- Upper case of a bench plate shaker; 1,500 a year.
- Datum: bench, under the orbit centre; y rear, z up.
- Encloses a base plate 272 x 259 mm at z 10 to 16. M4 pillars meet it at z 76, (±116, -95), (±110, 70).
- The moving carrier below reaches z 84.5. Its posts sweep a 47.2 mm radius up to a deck 212 x 142 mm, whose lowest face is at z 96.
- Hinge brackets, M3, z 94: x ±71.5, y 97.5 and 108.5; 0.6 N·m each. Hinge seat screws (±102, 97.5). Lid lead at (-90, 102).
- Keypad film 189 x 57.4 mm leans back 21° from y -116, z 92. From its top middle: display (-23, -28), 84 x 18.5; keys (-80, -28), (34.5, -28), (55, -28), (77.5, -20.5), (77.5, -42). Boards, 7.6 behind: (-77 and 31, -13.5 and -42.5), (66, -10), (66, -48).
- Rear connectors: x 11 to 71, below z 50.
- Spills, ethanol, flame-retardant.

This many bosses, rims and openings in one shell call for injection moulding, in flame-retardant ABS with 3 mm walls and 2.5° of draft on the sides.

The top opening is 104 mm across, which leaves 4.8 mm round the sweeping posts. A rim 2.5 mm high keeps liquid out and still clears the deck by 1.5 mm. A collar of 140 mm surrounds it, and the moat between drains through a gap on each side. The lead's hole has a 5 mm rim, and the bracket screws stand on 2 mm bosses. A shallow gutter drains the hinge area to the rear.

The keypad lies in a recess. Window and key holes run level through its sloping wall, so one slide can form them all. Pads for the boards run up into the wall, which lets the core draw straight down. Their slanting pilot holes are drilled afterwards.

Gussets under the hinge carry the brackets' load into the rear wall.

The model, in build123d:

```python
"""Housing."""

import math
from functools import cache
from build123d import *

WALL, DRAFT = 3, 2.5
BOTTOM, TOP = 8, 92
FRONT, REAR, HALF, SIDE_ANGLE = -141, 120, 134, 2.5  # plan of the top face; its sides close in toward the rear
R_FRONT, R_REAR = 72, 56
COLLAR_D, COLLAR_H, COLLAR_WALL = 140, 2.5, 2.5
WELL_D, DRAIN_W = 104, 10  # the opening under the deck has a rim of its own, and the moat round it drains through the collar
PORT_X, PORT_W, PORT_TOP = 41, 60, 50  # rear opening for switch and socket
PILLARS = [(s * x, y) for x, y in ((116, -95), (110, 70)) for s in (-1, 1)]
PILLAR_H = 60
WIRE_HOLE, WIRE_D, WIRE_RIM = (-90, 102), 9, 5  # its rim stands higher than the hinge seat's lip
GUTTER_X, GUTTER_DEEP = -45, 1  # drains the hinge's trough under the seat's seam, away from the socket
PANEL_Y, PANEL_TILT, PANEL_W, PANEL_H, PANEL_R = -116, 21, 189, 58, 6
PANEL = Plane((0, PANEL_Y, TOP), (1, 0, 0), (0, -math.cos(math.radians(PANEL_TILT)), math.sin(math.radians(PANEL_TILT))))
KEYS = {"start": (-80, -28), "set": (34.5, -28), "off": (55, -28), "up": (77.5, -20.5), "down": (77.5, -42)}
KEY_RISE = 0.4
KEY_H = 8
LCD_AT = (-23, -28)
PANE = (92, 25, 1)
LCD_OPENING, PANE_SEAT, PANE_R, KEY_HOLE, PANEL_BOSS, PANEL_PILOT = (86, 20), (92.6, 26), 2, 11, 6, 2.3
LCD_PITCH = (108, 29)
LCD_HOLES = [(LCD_AT[0] + i * LCD_PITCH[0] / 2, LCD_AT[1] + j * LCD_PITCH[1] / 2) for i in (-1, 1) for j in (-1, 1)]
KEY_BOARD_HOLES = [(66, -10), (66, -48)]
PANEL_GAP = KEY_H - WALL - KEY_RISE
PANEL_SCREWS = LCD_HOLES + KEY_BOARD_HOLES
HINGE_Y = 103
SEAT_FRONT = 87
SEAT_SCREWS = [(-102, 97.5), (102, 97.5)]
BRACKET_X = 67.5
BRACKET_T = 8
BRACKET_Z = TOP + 2
BRACKET_PITCH = 11
GUSSET_H, GUSSET_PITCH = 30, 13
BRACKET_MID = BRACKET_X + BRACKET_T / 2
BRACKET_SCREWS = [(s * BRACKET_MID, HINGE_Y + d * BRACKET_PITCH / 2) for s in (-1, 1) for d in (-1, 1)]
BASE_Z = 10
BASE_T = 6
FLOOR = BASE_Z + BASE_T


def tan(angle):
    return math.tan(math.radians(angle))


def plan(inset, front=FRONT):
    """The outline that housing, lid, hinge seat and base share, drawn in by inset."""
    side = [(HALF - y * tan(SIDE_ANGLE) - inset / math.cos(math.radians(SIDE_ANGLE)), y) for y in (front + inset, REAR - inset)]
    with BuildSketch() as outline:
        Polygon(*side, *[(-x, y) for x, y in side[::-1]], align=None)
        fillet(outline.vertices().group_by(Axis.Y)[0], R_FRONT - inset)
        fillet(outline.vertices().group_by(Axis.Y)[-1], R_REAR - inset)
    return outline.sketch


def pin(at, d, z0, z1, draft=0.0):
    """An upright round of diameter d at z0 that widens toward z1 by draft."""
    radii = (d / 2, d / 2 + abs(z1 - z0) * tan(draft))[::1 if z1 > z0 else -1]
    foot = Plane((*at, min(z0, z1)))
    return Solid.make_cone(*radii, abs(z1 - z0), foot) if draft else Solid.make_cylinder(d / 2, abs(z1 - z0), foot)


def boss_hole(at, d, z0, seat, z1):
    """A straight seat for an insert or stem, and behind it a drafted core that keeps the boss thin."""
    return pin(at, d, z0, z0 + seat) + pin(at, d - 0.4, z0 + seat, z1, -0.6)


def below(z):
    return Solid.make_box(400, 400, z, Plane((-200, -200, 0)))


def wedge(half, z, draft, x=0):
    """The slab x +- half at height z, which widens upward by draft."""
    with BuildPart() as slab:
        with BuildSketch(Plane.XZ):
            side = [(half + (h - z) * tan(draft), h) for h in (z - 50, 160)]
            Polygon(*[(x + u, h) for u, h in side], *[(x - u, h) for u, h in side[::-1]], align=None)
        extrude(amount=200, both=True)
    return slab.part


@cache
def tub(inset):
    """The housing's outer body, or with inset the room in it."""
    with BuildPart() as body:
        with BuildSketch(Plane.XY.offset(BOTTOM)):
            add(plan(inset - (TOP - BOTTOM) * tan(DRAFT)))
        extrude(amount=TOP - BOTTOM - inset, taper=DRAFT)
        fillet(body.edges().group_by(Axis.Z)[-1], 1.2 if inset else 1.5)
    return body.part


@cache
def panel_recess(inset, reach=36, flare=12):
    """The sloping recess for the keypad, which opens toward the front and the top."""
    grow = 0.5 + inset + reach * tan(flare)
    with BuildPart() as recess:
        with BuildSketch(-PANEL.offset(reach - inset)):
            with Locations((0, PANEL_H / 2 - 6)):
                RectangleRounded(PANEL_W + 2 * grow, PANEL_H + 12 + 2 * grow, PANEL_R + grow)
        extrude(amount=reach, taper=flare)
    return recess.part


def panel_boss(x, y):
    """A pad behind the panel for a board's screw. It runs up into the wall, so that the core draws straight down."""
    with BuildPart() as boss:
        with BuildSketch(Plane(PANEL.origin, PANEL.y_dir, PANEL.x_dir)):
            Polygon((y - PANEL_BOSS / 2, -WALL / 2), (y - PANEL_BOSS / 2, -WALL - PANEL_GAP), (y + PANEL_BOSS / 2, -WALL - PANEL_GAP),
                    (y + PANEL_BOSS / 2 + (PANEL_GAP + WALL / 2) / tan(PANEL_TILT - 1), -WALL / 2), align=None)
        extrude(amount=HALF, both=True)
        add(wedge(PANEL_BOSS / 2, TOP + y, 0.6, x) & below(TOP - WALL / 2), mode=Mode.INTERSECT)
    return boss.part


def panel_openings():
    """Window with its rebate, and key holes. They run level through the sloping wall, as the mould's slide draws."""
    with BuildPart() as openings:  # all under the overlay
        with BuildSketch(PANEL.offset(-WALL / 2)):
            with Locations(LCD_AT):
                RectangleRounded(*LCD_OPENING, PANE_R)
            with Locations(*KEYS.values()):
                Circle(KEY_HOLE / 2)
        extrude(amount=WALL / 2 + PANEL_GAP, dir=(0, 1, 0), both=True)
        with BuildSketch(PANEL.offset(-PANE[2] / 2)), Locations(LCD_AT):
            RectangleRounded(*PANE_SEAT, PANE_R)
        extrude(amount=PANE[2] / 2 / PANEL.y_dir.Z, dir=(0, 1, 0), both=True)
    return openings.part


def gutter():
    return Solid.make_box(DRAIN_W, REAR - HINGE_Y, GUTTER_DEEP, Plane((GUTTER_X - DRAIN_W / 2, HINGE_Y, TOP - GUTTER_DEEP)))


def housing_shell():
    """The housing as it is moulded."""
    with BuildPart() as housing:
        add(tub(0) - panel_recess(0) - gutter())
        add(tub(WALL) - panel_recess(WALL), mode=Mode.SUBTRACT)
        add(pin((0, 0), COLLAR_D, TOP, TOP + COLLAR_H, -3))
        fillet(housing.edges().group_by(Axis.Z)[-1], 1)
        add([pin((0, 0), COLLAR_D - 2 * COLLAR_WALL, TOP, TOP + COLLAR_H, 3), Rot(0, 0, 90) * wedge(DRAIN_W / 2, TOP, 3) - below(TOP)], mode=Mode.SUBTRACT)
        for p, d, wall, high in (((0, 0), WELL_D, COLLAR_WALL, COLLAR_H), (WIRE_HOLE, WIRE_D, 1.5, WIRE_RIM)):
            add(pin(p, d + 2 * wall, TOP + high, TOP, 3))
            add(pin(p, d, TOP + high, TOP - WALL, 3), mode=Mode.SUBTRACT)
        add([pin(p, 9.5, FLOOR + PILLAR_H, TOP - WALL, 1) for p in PILLARS])
        add([boss_hole(p, 5, FLOOR + PILLAR_H, 8.5, TOP - WALL) for p in PILLARS], mode=Mode.SUBTRACT)
        with BuildPart():  # gussets carry the hinge brackets into the rear wall
            with BuildSketch(Plane.YZ):
                Polygon((SEAT_FRONT, TOP - WALL), (REAR, TOP - WALL), (REAR, TOP - WALL - GUSSET_H), align=None)
            extrude(amount=HALF, both=True)
            add(Compound([wedge(1, TOP, 0.6, s * BRACKET_MID + d * GUSSET_PITCH / 2) for s in (-1, 1) for d in (-1, 1)]), mode=Mode.INTERSECT)
            add(tub(WALL / 2), mode=Mode.INTERSECT)
        add([pin(p, 8.5, BRACKET_Z, TOP, 3) for p in BRACKET_SCREWS])
        add([pin(p, 3.8, BRACKET_Z, TOP - WALL, 1) for p in BRACKET_SCREWS] + [pin(p, 3.4, TOP - WALL, TOP) for p in SEAT_SCREWS], mode=Mode.SUBTRACT)
        with BuildSketch(Plane.XZ.offset(-REAR + WALL + 1)):
            with Locations((PORT_X, BOTTOM)):
                Trapezoid(PORT_W + 1, PORT_TOP - BOTTOM, 89, align=(Align.CENTER, Align.MIN))
        extrude(amount=-10, mode=Mode.SUBTRACT)
        add([panel_boss(*p) for p in PANEL_SCREWS])
        add(panel_openings(), mode=Mode.SUBTRACT)
    return housing.part


with BuildPart() as housing:
    add(housing_shell())
    add([PANEL * pin(p, PANEL_PILOT, -WALL - PANEL_GAP, 0) for p in PANEL_SCREWS], mode=Mode.SUBTRACT)

result = housing.part
```
